This is the upper hull of a pool robot, in sun and chlorinated water. Datum: robot centre, floor at z 0, button towards −y, mm.

- Tray: meets it at z 65, on an oval 324 x 315. Its tongue, 1.65 inside that, rises to z 67.5.
- Sealed unit, under 2 kg: hangs on screws at (±57, ±66), lid top z 108.
- Pump casing: sits at z 121, screws at ±(49, −9), ±(27, 60), ±(25, −74). Pumps draw through 32 mm eyes at ±(20, −33).
- Top cover: hides the deck, screws at (±87, −14), (±75, 65), seats z 135.
- Vanes: 3 mm pins, z 142.5, centred on (±88, 24).
- Latches: 3.6 mm trunnions at x ±149.2, z 75.5, reaching y ±36.3.
- Side panels: 1.7 mm thick, flush, over the latches' pivots. Each snaps in by four tabs and shuts its latch's trunnions into their notches.
- Button: oval, 21.4 x 18.4, at (0, −136).
- Button's cup: hangs on screws at (±23, −128), top z 99. Its light bar, 25 x 3, comes up through the dome at (0, −119).
- Hall sensors: under the vanes, on screws at (±88, 13.5) and (±88, 34.5), seats z 110.5.
- Fascias: 2 mm walls under the cover's front and rear edges, sunk 1 mm into the deck.
- Filter: lies in the tray, rim top z 67.9, and is held down from above.

Lifting puts 80 N through the cover's screws and 40 N on each latch. 50,000 a year.

Everything hangs from this piece, so I make it one ABS moulding with a 3.5 mm wall, in a UV-stabilised grade. Behind the side panels their recess, 1.8 mm deep, leaves 1.7 mm of it. It is a dome that runs up from the seam into a flat deck at z 121, which gives the pump casing a level seat.

The main draw is vertical. The panel recess, latch bay and trunnion notches on each side all face outward, so one slide a side forms them together. The notches are open outward, and the latches drop in from there.

Four hollow towers carry the cover. They are 13.6 mm across at the foot with walls of about 2.3 mm, and their screws go up inside them, out of sight. Each takes 80 / 4 = 20 N. A conical seat on top centres the cover.

The vanes' posts are slotted from above, so the pins simply lie in. The sprue stands on the deck between the pumps, where the cover hides its stump.

The model, in FreeCAD:

```python
"""Upper shell."""

import math
import FreeCAD as App
import Part
from FreeCAD import Vector

RADIUS = 162  # half the length
PLAN = [(0, -RADIUS), (82, -142), (140, -81), (157.5, 0), (140, 81), (82, 142), (0, RADIUS)]
SEAM = 65
DECK = 121
WALL, COVER_WALL, FLANGE = 3.5, 3, 3
DOME = [(0, SEAM, 1, 0), (1, 101, 1, 0.45), (20, DECK, 0.6, 1), (70, DECK, 0, 1)]  # poles: how far inside the plan, height, and the share of a wall in each
REBATE = 1.45
NOSE_PANEL = [(60, 109), (47, 86), (-47, 86), (-60, 109)]  # the shallow panel under the button, x and z
NOSE_SINK = (0, 1, 0.8)
PANEL = [(157, 0, 70), (154.5, 33.5, 70), (148, 60.5, 71), (139, 82, 73.5), (129, 96.5, 77.5), (120.5, 106, 83), (114, 110.5, 89.5),
         (110, 110, 96.5), (108, 105, 103), (109, 97, 107), (113.5, 87.5, 108.5), (123.5, 70.5, 108.5), (134.5, 37.5, 108.5), (138.5, 0, 108.5)]  # half its outline
PANEL_DEPTH = 1.8
PANEL_APEX = 85
PANEL_TABS = [(side * y, z, x) for side in (1, -1) for y, z, x in ((52, 84, 138), (90, 91, 118))]  # y, z, floor of the notch
NOTCH_TOP = 106.5
LATCH_HALF = 32.5
LATCH_X = 149.2
LATCH_Z = 75.5
LATCH_PIN = 3.6
LATCH_BAY, BAY_X, BAY_DEEP, BAY_STEP = 33, 146.5, 142.5, 71  # the flat behind a latch
CROWN = [(-110, 165.5, 0, 700, 126.5, 16), (-60, 167, 3.5, 630, 128, 18), (-20, 168, 6.5, 570, 128, 20),
         (25, 168.5, 8.5, 500, 127.5, 21), (80, 166.5, 7.5, 295, 115, 21), (130, 162.5, 1, 150, 104, 17)]  # y, height, swell of the middle, crown radius, half width, shoulder radius
WING_LEAN = 3
FASCIA_LEAN = 3
ENDS = {-1: [(0, -100), (30, -92.5), (58, -68), (80, -47), (106, -34), (138, -26)], 1: [(0, 120), (31, 116), (62, 104), (90, 89), (114, 81), (138, 77)]}  # plan of the front and rear edges
FASCIA_OUT, FASCIA_IN, FASCIA_SINK = 0.6, 2.6, 1
DECK_SPRUE, DECK_SPRUE_D = (12.8, 7.8), 6  # the shell is filled from here, between the scrolls
TOWERS, TOWER_TOP = [(side * x, y) for side in (1, -1) for x, y in ((87, -14), (75, 65))], 135
BUTTON_Y = -136
BUTTON_PLAN = (10.7, 9.2)
BUTTON_LOW = 100.4
BUTTON_PLAY = 0.5
BAR_Y, BAR_HALF, BAR_THICK = -119, 12.5, 3
CUP_TOP = 99
CUP_SCREWS = [(-23, -128), (23, -128)]
FILTER_TOP = SEAM + 2.9
CAN_TOP = 105
LID_TOP = CAN_TOP + FLANGE
MOUNTS = [(x, y) for x in (-57, 57) for y in (-66, 66)]
PUMP = (20, -33)
EYE_D = 32
CASING_SCREWS = [(side * x, side * y) for side in (1, -1) for x, y in ((49, -9), (-27, -60), (25, -74))]
VANE_X = 88
VANE_Y = 24
VANE_Z = 142.5
VANE_LONG = 18.5
VANE_PIN = 3
VANE_SWING = 25
VANE_POST = 15
VANE_POST_TOP = 144
HALL_SCREWS, HALL_Z = 21, 110.5
BOSS_D = 6.6
PILOT = 2.4
CLEAR = 3.3
EAR = 2.5
PUMPS = [PUMP, (-PUMP[0], -PUMP[1])]
VANES = [(VANE_X, VANE_Y), (-VANE_X, VANE_Y)]
HALLS = [(x, y + side * HALL_SCREWS / 2) for x, y in VANES for side in (1, -1)]


def slope(angle):
    return math.tan(math.radians(angle))


def polar(radius, angle):
    return Vector(radius * math.cos(math.radians(angle)), radius * math.sin(math.radians(angle)))


def boss(at, d, z0, z1, draft=0.6):
    """A round boss or core pin, d across at z0, that narrows toward z1 by its draft."""
    high, root, axis = abs(z1 - z0), Vector(at[0], at[1], z0), Vector(0, 0, z1 - z0)
    if draft:
        return Part.makeCone(d / 2, d / 2 - high * slope(draft), high, root, axis)
    return Part.makeCylinder(d / 2, high, root, axis)


def rib(x, y, z0, z1, draft=0.6):
    """A rib or pocket that spans x and y at z0 and narrows toward z1 by its draft."""
    lean = abs(z1 - z0) * slope(draft)
    root = (min(x), max(x), -max(y), -min(y))
    tip = (root[0] + lean, root[1] - lean, root[2] + lean, root[3] - lean)
    low, high = (root, tip) if z1 > z0 else (tip, root)
    # a wedge tapers along its y, which is then turned upright
    body = Part.makeWedge(low[0], min(z0, z1), low[2], high[2], high[0],
                          low[1], max(z0, z1), low[3], high[3], high[1])
    return body.rotated(Vector(0, 0, 0), Vector(1, 0, 0), 90)


def span(middle, half):
    return middle - half, middle + half


def half_turn(bodies):
    """The bodies, and the same again on the opposite side."""
    return bodies + [body.rotated(Vector(0, 0, 0), Vector(0, 0, 1), 180) for body in bodies]


def sideways(body):
    """Turns x, y and z of a body to y, z and x."""
    return body.rotated(Vector(0, 0, 0), Vector(1, 1, 1), 120)


def spline(points, parameters, **tangents):
    line = Part.BSplineCurve()
    line.interpolate(Points=points, Parameters=parameters, **tangents)
    return line.toShape()


def outline(half, inset, height):
    """A symmetric spline through half its points, moved inward by inset, and its parameters at the points. It closes if it ends on the centre line."""
    closed = half[-1][0] == 0
    points = [Vector(-x, y, 0) for x, y in half[-1 - closed:0:-1]] + [Vector(x, y, 0) for x, y in half]
    count = len(points)
    laps = points * (3 if closed else 1)  # of a closed curve, the middle lap is taken
    run = [0.0]
    for a, b in zip(laps, laps[1:]):
        run.append(run[-1] + (b - a).Length)
    line, inward = spline(laps, run), inset if half[0][1] < half[-1][1] else -inset
    moved = []
    for p, t in zip(points, run[closed * count:]):
        normal = Vector(0, 0, 1).cross(line.derivative1At(t)).normalize()
        moved.append(p + normal * inward + Vector(0, 0, height))
    return spline(moved * (3 if closed else 1), run), run[closed * count:2 * count + 1]


def curve(half, inset, height):
    """That spline span by span, each as the four poles of a Bezier curve."""
    line, run = outline(half, inset, height)
    spans = []
    for a, b in zip(run, run[1:]):
        p, q, third = line.valueAt(a), line.valueAt(b), (b - a) / 3
        spans.append([p, p + line.derivative1At(a) * third, q - line.derivative1At(b) * third, q])
    return spans


def bezier(poles):
    line = Part.BezierCurve()
    line.setPoles(poles)
    return line.toShape()


def loop(one, other=None):
    """A wire of one closed curve, or of two that run side by side, closed with straight lines."""
    edges = [bezier(poles) for poles in one]
    if other:
        edges.append(Part.makeLine(one[-1][-1], other[-1][-1]))
        edges += [bezier(poles[::-1]) for poles in other[::-1]]
        edges.append(Part.makeLine(other[0][0], one[0][0]))
    return Part.Wire(edges)


def dome(wall=0):
    """The hull's profile, so far inside its skin, carried round the plan."""
    rings = [curve(PLAN, inset + wall * inward, z - wall * down) for inset, z, inward, down in DOME]
    faces = [Part.Face(loop(rings[0])), Part.Face(loop(rings[-1]))]
    for net in zip(*rings):
        surface = Part.BezierSurface()
        surface.increase(3, 3)
        for u, row in enumerate(net, 1):
            for v, pole in enumerate(row, 1):
                surface.setPole(u, v, pole)
        faces.append(surface.toShape())
    skin = Part.makeCompound(faces)
    skin.sewShape()
    return Part.makeSolid(skin)


def crown(wall=0):
    """The raised top, so far inside its skin: a crown that swells in the middle, two shoulders and two leaning sides."""
    sections = []
    for y, top, swell, radius, half, shoulder in CROWN:
        turn = math.degrees(math.asin((half - shoulder - 1.3) / (radius - shoulder)))
        middle = Vector(0, top - swell - radius, 0)
        arch = [middle + polar(radius - wall, 90 - turn * k / 6) + Vector(0, swell * math.cos(math.radians(15 * k)) ** 3, 0) for k in range(-6, 7)]
        centre = middle + polar(radius - shoulder, 90 - turn)
        a, b, c = [centre + polar(shoulder - wall, angle) for angle in (90 - turn, (90 - turn + WING_LEAN) / 2, WING_LEAN)]
        low = 95 - wall
        foot = Vector(c.x + (c.y - low) * slope(WING_LEAN), low, 0)
        right, left = [[Vector(side * p.x, y, p.y) for p in (a, b, c, foot)] for side in (1, -1)]
        sections.append(Part.Wire([
            spline([Vector(p.x, y, p.y) for p in arch], [float(k) for k in range(13)],
                   InitialTangent=Vector(1, 0, slope(turn)), FinalTangent=Vector(1, 0, -slope(turn))),
            Part.Arc(right[0], right[1], right[2]).toShape(),
            Part.makeLine(right[2], right[3]),
            Part.makeLine(right[3], left[3]),
            Part.makeLine(left[3], left[2]),
            Part.Arc(left[2], left[1], left[0]).toShape(),
        ]))
    return Part.makeLoft(sections, True, False, False, 8)


def fence(end, one, other):
    """The leaning body between two plan curves of the raised top, each given by its inset."""
    sections = []
    for z in (102, 172):
        lean = (z - DECK) * slope(FASCIA_LEAN)
        sections.append(loop(curve(ENDS[end], one + lean, z), curve(ENDS[end], other + lean, z)))
    return Part.makeLoft(sections, True, True)


def rim_body(inset, z0, z1):
    """The hull's plan at the seam, with the flats behind the latches, from z0 to z1."""
    line, run = outline(PLAN, inset, z0)
    edges = []
    for a, b in ((run[0], run[8]), (run[8], run[-1])):  # parted in the middle of a flat
        part = line.Curve
        part.segment(a, b)
        edges.append(part.toShape())
    body = Part.Face(Part.Wire(edges)).extrude(Vector(0, 0, z1 - z0))
    flat = Part.makeBox(30, 2 * (LATCH_BAY + inset), z1 - z0 + 2, Vector(BAY_X - inset, -LATCH_BAY - inset, z0 - 1))
    return body.cut(half_turn([flat]))


def panel_zone():
    """The cone through a side panel's outline, which gives its edges their draft."""
    sections = []
    for out in (80, 180):
        half = [(y * out / x, PANEL_APEX + (z - PANEL_APEX) * out / x) for x, y, z in PANEL]
        sections.append(loop(curve(half, 0, out)))
    return sideways(Part.makeLoft(sections, True, True))


def panel_pockets(wall=0):
    """The bays and notches under both side panels, or with wall what they take from the room inside."""
    if wall:
        pockets = [
            rib((BAY_X - wall, 175), span(0, LATCH_BAY + wall), SEAM - 1, SEAM + 4, -0.6),
            rib((BAY_DEEP - wall, 175), span(0, LATCH_BAY + wall), BAY_STEP - wall, DECK, -0.6),
            rib((BAY_X + 1 - wall, 175), span(0, LATCH_HALF + 3 + wall), LATCH_Z - 2 - wall, DECK, -0.6),
        ]
        for y, z, x in PANEL_TABS:
            pockets.append(rib((x - wall + 0.4, 175), span(y, 4.5 + wall), z - 4.5 - wall, DECK, -0.6))
    else:
        pockets = [
            rib(span(0, LATCH_BAY), (SEAM - 2, BAY_STEP + 2), BAY_X, 170, -0.6),
            rib(span(0, LATCH_BAY - 0.1), (BAY_STEP, NOTCH_TOP), BAY_DEEP, 170, -0.6),
            rib(span(0, LATCH_HALF + 4.1), span(LATCH_Z, LATCH_PIN / 2 + 0.1), LATCH_X - LATCH_PIN / 2 - 0.2, 170, -0.6),
        ]
        for y, z, x in PANEL_TABS:
            pockets.append(rib(span(y, 4.5), (z - 4.5, NOTCH_TOP), x, 170, -0.6))
        pockets = [sideways(pocket) for pocket in pockets]
    pockets = half_turn(pockets)
    return pockets[0].multiFuse(pockets[1:])


def button_body(*levels):
    """An upright body on the button's plan; levels are (height, growth)."""
    sections = []
    for z, more in levels:
        ellipse = Part.Ellipse(Vector(0, BUTTON_Y, z), BUTTON_PLAN[0] + more, BUTTON_PLAN[1] + more)
        sections.append(Part.Wire([ellipse.toShape()]))
    return Part.makeLoft(sections, True, True)


room = dome(WALL).cut(panel_pockets(WALL))

# bosses and ribs that hang from the dome
hanging = [boss(at, BOSS_D + 0.3, DECK, LID_TOP) for at in MOUNTS]
hanging += [boss(at, BOSS_D, DECK, DECK - 8.5) for at in CASING_SCREWS]
hanging += [boss(at, BOSS_D, DECK, HALL_Z) for at in HALLS]
hanging += [boss(at, BOSS_D + 0.3, DECK, CUP_TOP) for at in CUP_SCREWS]
hanging.append(button_body((BUTTON_LOW + 1.6 + BUTTON_PLAY, 2), (DECK, 2.5)))
for angle in (60, 120, 240, 300):
    holder = rib((RADIUS - 8, RADIUS), span(0, 0.8), FILTER_TOP, 100, -0.6)  # holds the filter down
    hanging.append(holder.rotated(Vector(0, 0, 0), Vector(0, 0, 1), angle))
under = hanging[0].multiFuse(hanging[1:]).common(dome(2.2))

# what stands on the deck, under the top cover
standing = [boss(at, 13.6, DECK - 2, TOWER_TOP + 3, 1) for at in TOWERS]
sockets = [boss(at, BOSS_D + 0.2, TOWER_TOP, TOWER_TOP + 3, -15) for at in TOWERS]  # centres a boss of the cover
standing.append(boss(DECK_SPRUE, DECK_SPRUE_D, DECK - 2, VANE_POST_TOP, 1.5))  # the stump of its sprue
stop = VANE_LONG * math.sin(math.radians(VANE_SWING)) + math.cos(math.radians(VANE_SWING))
for x, y in VANES:
    for post in span(x, VANE_POST):
        standing.append(rib(span(post, 1.4), span(y, 5), DECK - 2, VANE_POST_TOP))
        sockets.append(rib(span(post, 3), span(y, VANE_PIN / 2 + 0.2), VANE_Z - VANE_PIN / 2 - 0.1, VANE_POST_TOP + 1, -0.6))
    standing.append(rib(span(x, VANE_POST), span(y, 1), DECK - 2, VANE_Z - VANE_LONG - 0.8))  # sill under the vane
    for stop_x in span(x, 9):
        for stop_y in span(y, stop + 3):
            standing.append(rib(span(stop_x, 1), span(stop_y, 3.1), DECK - 2, DECK + 8))
over = standing[0].multiFuse(standing[1:]).cut(sockets)

corners = [Vector(x, -110, z) for x, z in NOSE_PANEL]
nose = Part.Face(Part.makePolygon(corners + corners[:1])).extrude(Vector(0, -60, 0))
nose = nose.makeFillet(7, [e for e in nose.Edges if e.BoundBox.YLength > 50 and e.CenterOfMass.z < 100])
nose = nose.cut(dome().translated(Vector(*NOSE_SINK)))

shell = dome()
shell = shell.cut([zone.cut(dome(PANEL_DEPTH)) for zone in half_turn([panel_zone()])])
shell = shell.cut(panel_pockets())
shell = shell.cut(nose)
for end in ENDS:
    groove = fence(end, FASCIA_OUT - 0.2, FASCIA_IN + 0.2).common(crown(COVER_WALL - 0.1))
    shell = shell.cut(groove.cut(dome(FASCIA_SINK + 0.15)))
shell = shell.cut(room)
shell = shell.multiFuse([under, over])
shell = shell.cut(rim_body(REBATE, SEAM, FILTER_TOP))

holes = [boss(at, 9, DECK - 5, TOWER_TOP - EAR, 1) for at in TOWERS]
holes += [boss(at, CLEAR, TOWER_TOP - 4, TOWER_TOP, 0) for at in TOWERS]
holes += [boss(at, EYE_D, DECK - WALL, DECK, 2) for at in PUMPS]
holes += [boss(at, PILOT, DECK, DECK - 8.5) for at in CASING_SCREWS]
holes += [boss(at, PILOT, LID_TOP, DECK - 2.3) for at in MOUNTS]
holes += [boss(at, PILOT, HALL_Z, DECK - 2.4) for at in HALLS]
holes += [boss(at, PILOT, CUP_TOP, CUP_TOP + 12.5) for at in CUP_SCREWS]
holes += half_turn([sideways(rib(span(y, 3.05), (z - 0.7, z + 1.6), x - 4, x + 1, -0.6)) for y, z, x in PANEL_TABS])
holes.append(button_body((BUTTON_LOW, 0.25), (DECK, 0.25 - (DECK - BUTTON_LOW) * slope(1.5))))
holes.append(rib(span(0, BAR_HALF + 0.1), span(BAR_Y, BAR_THICK / 2 + 0.1), DECK - 8, DECK, 0))
shell = shell.cut(holes)

result = shell.removeSplitter()
Part.show(result)
```
